- Holds an air gripper on the end of a robot arm.
- Datum: the tool axis, z outward from the adapter disc's face.
- The disc is 64 mm across, with a centring boss 12 mm across and 4 mm high, and M4 threads at x = ±18, y = ±6, open through its 11 mm.
- The gripper body is 52 mm (x) by 33.6 mm (y) by 59 mm high. One broad side has two M6 threads, 14 mm deep, at x = ±18, 30 mm above its underside.
- Its left end (−x) carries two air fittings, and its top the jaws. Both stay free.
- Worst load: a collision, 176 N sideways at the cup, 142 mm above the gripper's underside.
- Splashes; wiped by hand.
- 400 a year.

The gripper has threads in one side only, and the disc wants a foot, so the bracket is an L. At 53 mm long, a year's need is 21 m of profile, too little for an extrusion die. I mill it from a 6061 block in two set-ups and anodise it.

The foot is 10 mm thick. That takes the 4 mm high boss in a 12 mm bore and lets four countersunk M4 screws lie flush under the gripper. The upright plate is 8 mm thick and as high as the body. Left end and top stay open.

In the collision the plate's root sees 176 N × 142 mm = 25 N m over 565 mm³, or 44 MPa. At the M6 holes, leaving out all metal across their 13 mm wells, it is still under 70 MPa.

The wells sink the M6 heads 1 mm below the face, and the front's outline has a 1.5 mm chamfer for hands and cloths.

The model, in CadQuery:

```python
"""Gripper bracket. z counts from the robot's wrist centre, so the adapter disc's face lies at z = 132."""

import cadquery as cq

CLEAR = {2: 2.4, 3: 3.4, 4: 4.5, 5: 5.5, 6: 6.6, 8: 9}
COUNTERSINK = {3: 6.72, 4: 8.96, 6: 12}
ADAPTER_TOP = 132
ADAPTER_BOSS = (6, 4)
BRACKET_WIDTH, BRACKET_PLATE, BRACKET_FOOT, BRACKET_TOP, BRACKET_EDGE, BRACKET_WELL = 53, 8, 142, 201, 1.5, (13, 1)
BRACKET_HOLES = [(x, y) for x in (-18, 18) for y in (-6, 6)]
GRIPPER_THICK = 33.6
GRIPPER_HOLES = [(-18, 172), (18, 172)]

back, front = GRIPPER_THICK / 2, -GRIPPER_THICK / 2 - BRACKET_PLATE
front_plane = cq.Workplane("XZ", origin=(0, front, 0))
well_plane = cq.Workplane("XZ", origin=(0, front + BRACKET_WELL[1], 0))
foot_plane = cq.Workplane("XY", origin=(0, 0, BRACKET_FOOT))

result = (
    cq.Workplane("YZ")
    .polyline([(front, ADAPTER_TOP), (back, ADAPTER_TOP), (back, BRACKET_FOOT), (-back, BRACKET_FOOT), (-back, BRACKET_TOP), (front, BRACKET_TOP)])
    .close()
    .extrude(BRACKET_WIDTH / 2, both=True)
    .faces("<Y").edges().chamfer(BRACKET_EDGE)
    .copyWorkplane(front_plane).pushPoints(GRIPPER_HOLES).hole(*BRACKET_WELL)
    .copyWorkplane(well_plane).pushPoints(GRIPPER_HOLES).cskHole(CLEAR[6], COUNTERSINK[6], 90, depth=9)
    .copyWorkplane(foot_plane).pushPoints(BRACKET_HOLES).cskHole(CLEAR[4], COUNTERSINK[4], 90, depth=11)
    .copyWorkplane(foot_plane).pushPoints([(0, 0)]).hole(2 * ADAPTER_BOSS[0], 11)
)
```
